Please draw the driven gear for one axis of a robot's wrist. It sits on the end of a steel drive tube, whose end is our zero. The tube's seat is 54.04 mm across and 30 mm long, and ends at a 0.5 mm shoulder. The tube's bore is 42 mm for the first 13 mm and 40 mm beyond. A key 6 mm wide and 20 mm long lies centred at 15 mm and stands 3 mm proud.

The mating pinion has 32 teeth of module 2, from 0 to 14 mm, on a centre distance of 96 mm. Another wheel ends 1 mm before zero. Screw heads begin at 54 mm.

Peak torque is 54 N m, at up to 2,100 rpm, in grease. The mesh may have 0.2 mm of backlash. Yearly need: 3,000.

Centre distance and pinion fix the teeth: 2 × 96 / 2 − 32 = 64 teeth, 132 mm over the tips. At 54 N m they carry 840 N. On a 14 mm face that is roughly 70 MPa at the root, modest for case-hardened 16MnCr5.

The allowed backlash saves an operation. Each tooth is hobbed 0.1 mm thin, which leaves room for growth in the quench, so the flanks need no grinding. The bore is ground last, to 54 mm.

A 14 mm disc alone would be a short seat. A 76 mm hub brings the bore to 30 mm, the whole length of the tube's seat, and covers the key. With 0.04 mm of interference the press holds over 250 N m, so the key is only a back-up. Its slot clears the key's top by 0.3 mm. The hub points away from the neighbouring wheel.

The part in CadQuery (millimetres):

```python
"""J4 wheel."""

import math
import cadquery as cq

module, teeth, width = 2, 64, 14
backlash = 0.1  # of its mesh as hobbed, in modules
outside, hub, bore, length = 132, 76, 54, 30

LEAD_IN = 0.5
KEY_6 = (6, 6, 14)
KEY_SUNK = 3


def flank(module, teeth, backlash, count, addendum=1, dedendum=1.25):
    """(radius, half angle) up an involute flank of 20 degrees."""
    pitch = module * teeth / 2
    base, root, tip = pitch * math.cos(math.radians(20)), pitch - dedendum * module, pitch + addendum * module
    roll = lambda r: math.sqrt((r / base) ** 2 - 1) - math.acos(base / r)
    radii = [root + (tip - root) * k / (count - 1) for k in range(count)]
    return [(r, (math.pi * module - 2 * backlash) / 4 / pitch + roll(pitch) - roll(r)) for r in radii]


def polar(r, angle):
    return (r * math.cos(angle), r * math.sin(angle))


def toothed(sketch, module, teeth, backlash):
    """Draws the outline of the teeth on a workplane."""
    rise = flank(module, teeth, backlash, 3)
    for k in range(teeth):
        middle = 2 * math.pi * k / teeth
        root, up, tip = [polar(r, middle - a) for r, a in rise]
        far_root, down, far_tip = [polar(r, middle + a) for r, a in rise]
        sketch = sketch.lineTo(*root) if k else sketch.moveTo(*root)
        sketch = sketch.threePointArc(up, tip).lineTo(*far_tip).threePointArc(down, far_root)
    return sketch.close()


# Turned blank, with a lead-in on each edge that stands out
blank = (
    cq.Workplane("XZ")
    .polyline([
        (outside / 2 - LEAD_IN, 0),
        (outside / 2, LEAD_IN),
        (outside / 2, width - LEAD_IN),
        (outside / 2 - LEAD_IN, width),
        (hub / 2, width),
        (hub / 2, length - LEAD_IN),
        (hub / 2 - LEAD_IN, length),
        (bore / 2 + LEAD_IN, length),
        (bore / 2, length - LEAD_IN),
        (bore / 2, LEAD_IN),
        (bore / 2 + LEAD_IN, 0),
    ])
    .close()
    .revolve(360, (0, 0, 0), (0, 1, 0))
)

# Tooth gaps
gaps = toothed(
    cq.Workplane("XY").circle(module * (teeth + 4) / 2),
    module, teeth, backlash * module / 2,
).extrude(width)

# Keyway
keyway_top = bore / 2 - KEY_SUNK + KEY_6[1] + 0.3
keyway = cq.Workplane("XY").box(keyway_top, KEY_6[0], length, centered=(False, True, False))

result = blank.cut(gaps).cut(keyway)
```
